At the corner of our cabinet an end wall meets a long wall, and the two are separate weldments screwed together on site. This upright closes the end wall's right-hand edge, seen from outside.

It fills a 20 mm wide gap between the end wall's panel field, on its left, and the long wall's corner tube, on its right. It runs from 370 to 2700 mm above the floor and is 30 mm deep like the wall's rails, which are welded to its left side at top and bottom.

The corner tube has M6 threads at heights of 1100 and 2200 mm, 15 mm behind the end wall's outer face. Panels on the left are held by M4 screws 21 mm behind that face, at 715, 1375, 2035 and 2405 mm. A panel's folded edge lies close against the post, so nothing may stick out there. We build 60 a year.

Twenty millimetres is all the width there is, and both the wall joint and the panels need that width. I use a 20 × 30 × 2 mm S235 tube, sawn to 2330 mm, drilled, welded into the end wall and powder coated.

The two M6 joining screws go in from the panel side. An 11 mm hole in the near wall lets the 10 mm head pass. A 6.6 mm hole in the far wall takes the shank, and the head bears there, inside the tube. Nothing projects toward the panel, and the screw clamps one 2 mm wall against the corner tube instead of crushing the hollow section.

The holes lie at mid-depth, 15 mm behind the face, at 1100 and 2200 mm.

Four M4 threads for the panels are cut in the left wall only, 21 mm behind the face. Two millimetres gives them nearly three turns. The right wall has no panel threads, because it lies against the corner tube.

CAD program (CadQuery, mm):

```python
"""Right edge post."""

import cadquery as cq

HEIGHT = 2900
FLOOR_GAP = 60
CORNER = 50
BAR = 30
SLIM_TUBE = (20, BAR, 2)
CLEAR = {3: 3.4, 4: 4.5, 5: 5.5, 6: 6.6, 8: 9, 10: 11}
SKIRT, FASCIA = (FLOOR_GAP + CORNER, 340), (2730, HEIGHT - CORNER)
WALL = (SKIRT[1] + BAR, FASCIA[0] - BAR)
FIELD = (WALL[0] + BAR, WALL[1] - BAR)
ROW_PITCH = 660
ROWS = [(FIELD[0] + k * ROW_PITCH, min(FIELD[0] + (k + 1) * ROW_PITCH - BAR, FIELD[1])) for k in range(4)]


def size(span):
    return span[1] - span[0]


def middle(span):
    return (span[0] + span[1]) / 2


CORNER_TIES = [1100, 2200]
PANEL_SCREW_Y = 21
PANEL_SCREW_INSET = 110
LOW_PANEL_INSET = 25


def staggered(zs):
    """The heights of a tray's screws on its left and on its right edge. No two share an axis, so that it can't swivel."""
    if size(zs) < size(ROWS[0]):
        return [zs[1] - LOW_PANEL_INSET], [zs[0] + LOW_PANEL_INSET]
    return [zs[0] + PANEL_SCREW_INSET, zs[1] - PANEL_SCREW_INSET], [middle(zs)]


PANEL_SCREWS = [z for row in ROWS for z in staggered(row)[1]]


def upright(section, zs):
    """A tube along z with its outer face at y = 0."""
    width, depth, wall = section
    base = cq.Workplane("XY", origin=(0, depth / 2, zs[0]))
    bore = base.rect(width - 2 * wall, depth - 2 * wall).extrude(size(zs))
    return base.rect(width, depth).extrude(size(zs)).edges("|Z").fillet(wall).cut(bore)


width, _, wall = SLIM_TUBE
ties = [(BAR / 2, z) for z in CORNER_TIES]

result = (
    upright(SLIM_TUBE, WALL)
    .copyWorkplane(cq.Workplane("YZ", origin=(-width / 2, 0, 0)))
    .pushPoints([(PANEL_SCREW_Y, z) for z in PANEL_SCREWS])
    .circle(4 / 2)
    .cutBlind(wall)
    # For screws whose heads pass the near wall of a tube and bear on the far one.
    .pushPoints(ties)
    .circle(11 / 2)
    .cutBlind(wall)
    .pushPoints(ties)
    .circle(CLEAR[6] / 2)
    .cutBlind(width)
)
```
